A small camera frame swings between two ball bearings, one above and one below. It needs a removable pivot at each, four in a stereo head and eight a year.

Measure outwards from the frame's edge, which has an M3 thread 6 mm deep. A loose spacer, 5.2 mm outside, stands on the edge and is 6.6 mm long. On it rests the bearing's inner ring, 4 mm bore, 5.3 mm outside and 3 mm wide. Its outer ring is fixed in the holder around it.

The pivot has to centre the inner ring and clamp it, with the spacer, to the frame, without touching the outer ring. It is put in from outside, after frame and bearing are in place. If somebody pushes the camera with 50 N, each pivot takes half.

Centring, clamping and fitting from outside all point to a shoulder screw. I turn it in one piece from stainless 303, so thread and journal share an axis.

The journal is 4 mm thick and reaches 9.6 mm from the frame, the length of spacer and ring together. A head of 5.2 mm then presses on the inner ring and stays clear of the outer one. It is 3.5 mm long, with a slot 1 mm wide and 1.2 mm deep for a screwdriver. The M3 thread is 5 mm long, so it doesn't reach through the frame's 6 mm.

Between thread and journal a relief 1 mm long, 2.3 mm in diameter, lets the thread run out and the spacer seat flat. It is the weakest section. With 25 N at the bearing's middle, 8.1 mm out, it sees 0.2 N m and about 170 MPa even if the clamped spacer doesn't help, which the steel still bears.

The model, in CadQuery:

```python
"""Pivot screw."""

import cadquery as cq

LEAD_IN, RELIEF = 0.3, 1
EYE_BEARING = (4, 8, 3, 9.2, 0.6)  # MF84
FORK_HALF = 28
FRAME_SIZE = (41, 41)
FRAME_RELIEF = 1.5
FRAME_SEAT = FRAME_SIZE[1] / 2 - FRAME_RELIEF
PIVOT_NECK, PIVOT_HEAD_D, PIVOT_HEAD_L, PIVOT_THREAD, PIVOT_RELIEF_D, PIVOT_SLOT = FORK_HALF + EYE_BEARING[4] - FRAME_SEAT, 5.2, 3.5, 5, 2.3, (1, 1.2)
PIVOT_TOP = PIVOT_NECK + PIVOT_HEAD_L
PIVOT_OUTLINE = [
    (0, -PIVOT_THREAD),
    (3 / 2 - 0.4, -PIVOT_THREAD),
    (3 / 2, -PIVOT_THREAD + 0.4),
    (3 / 2, 0),
    (PIVOT_RELIEF_D / 2, 0),
    (PIVOT_RELIEF_D / 2, RELIEF),
    (EYE_BEARING[0] / 2 - LEAD_IN, RELIEF),
    (EYE_BEARING[0] / 2, RELIEF + LEAD_IN),
    (EYE_BEARING[0] / 2, PIVOT_NECK),
    (PIVOT_HEAD_D / 2, PIVOT_NECK),
    (PIVOT_HEAD_D / 2, PIVOT_TOP - LEAD_IN),
    (PIVOT_HEAD_D / 2 - LEAD_IN, PIVOT_TOP),
    (0, PIVOT_TOP),
]  # its head clamps inner ring and spacer on the frame

screw = cq.Workplane("XZ").polyline(PIVOT_OUTLINE).close().revolve(360, (0, 0), (0, 1))

slot = (
    cq.Workplane("XY", origin=(0, 0, PIVOT_TOP))
    .rect(2 * PIVOT_HEAD_D, PIVOT_SLOT[0])
    .extrude(-PIVOT_SLOT[1])
)

result = screw.cut(slot)
```
